- Upright that holds one half of a safety light curtain behind a plate shear. Two posts face each other across the rear. One design should serve both sides.
- Heights are from the floor.
- Two level arms of 40 mm square steel tube meet the post's front face, their axes at 190 and 1590 mm. The post hangs from them, clear of the floor.
- Inner face: the curtain, 1.3 kg, held by two M5 screws 1266 mm apart, centred at 905 mm.
- Rear face, left post only: a box with emergency stop and reset key, 0.3 kg, held by two M5 screws 122 mm apart, centred at 1000 mm.
- Outer face: a sheet steel fence lies flat on it and on the arms, 20 mm outside their axes.
- Indoors, scale dust. 120 a year.

A loose nut can't be held inside a tube, and rivet nuts would be more pieces to buy and set, so its wall takes the M5 threads. I choose 40 × 40 × 5 mm square tube in S235: 5 mm of wall gives about six turns of thread, ample for a curtain of 1.3 kg. The outside size matches the arms, so the fence lies flat across all three.

The post is 1460 mm long, from 160 to 1620 mm above the floor. It runs 10 mm past the arms at both ends, which leaves room for a weld all round them. At the sides, where post and arms are flush, the weld fills the hollow along the post's rounded edge. On the outer side it must be ground flush, or the fence won't lie flat.

Four holes go through one wall each: two in the inner face for the curtain, and two in the next face for the stop box. On the right, the post is turned half round so that its curtain faces inward. The box's holes then look forward and stay empty, which costs less than keeping a second part.

It is sawn and tapped, then welded in.

The model, in CadQuery:

```python
"""Barrier post."""

import cadquery as cq

HOUSING_REAR = 800
OVERHANG_Y = 950
BARRIER_TUBE = 40
BARRIER_WALL = 5
BARRIER_ROOTS = ((HOUSING_REAR, 190), (OVERHANG_Y, 1590))
CURTAIN_Z = 905
CURTAIN_SCREWS = 1266
REAR_BOX_Z = 1000
REAR_BOX_SCREWS = 122


def rounded_bar(width, height, radius, start, end):
    return (
        cq.Workplane("XY", origin=(0, 0, start))
        .rect(width, height)
        .extrude(end - start)
        .edges("|Z")
        .fillet(radius)
    )


def tube(width, height, wall, start, end):
    outside = rounded_bar(width, height, 1.5 * wall, start, end)
    inside = rounded_bar(width - 2 * wall, height - 2 * wall, wall / 2, start, end)
    return outside.cut(inside)


post = tube(BARRIER_TUBE, BARRIER_TUBE, BARRIER_WALL, BARRIER_ROOTS[0][1] - 30, BARRIER_ROOTS[1][1] + 30)

curtain_holes = (
    cq.Workplane("YZ", origin=(BARRIER_TUBE / 2, 0, CURTAIN_Z))
    .rarray(1, CURTAIN_SCREWS, 1, 2)
    .circle(5 / 2)
    .extrude(-BARRIER_WALL)
)
rear_box_holes = (
    cq.Workplane("XZ", origin=(0, BARRIER_TUBE / 2, REAR_BOX_Z))
    .rarray(1, REAR_BOX_SCREWS, 1, 2)
    .circle(5 / 2)
    .extrude(BARRIER_WALL)
)

result = post.cut(curtain_holes).cut(rear_box_holes)
```
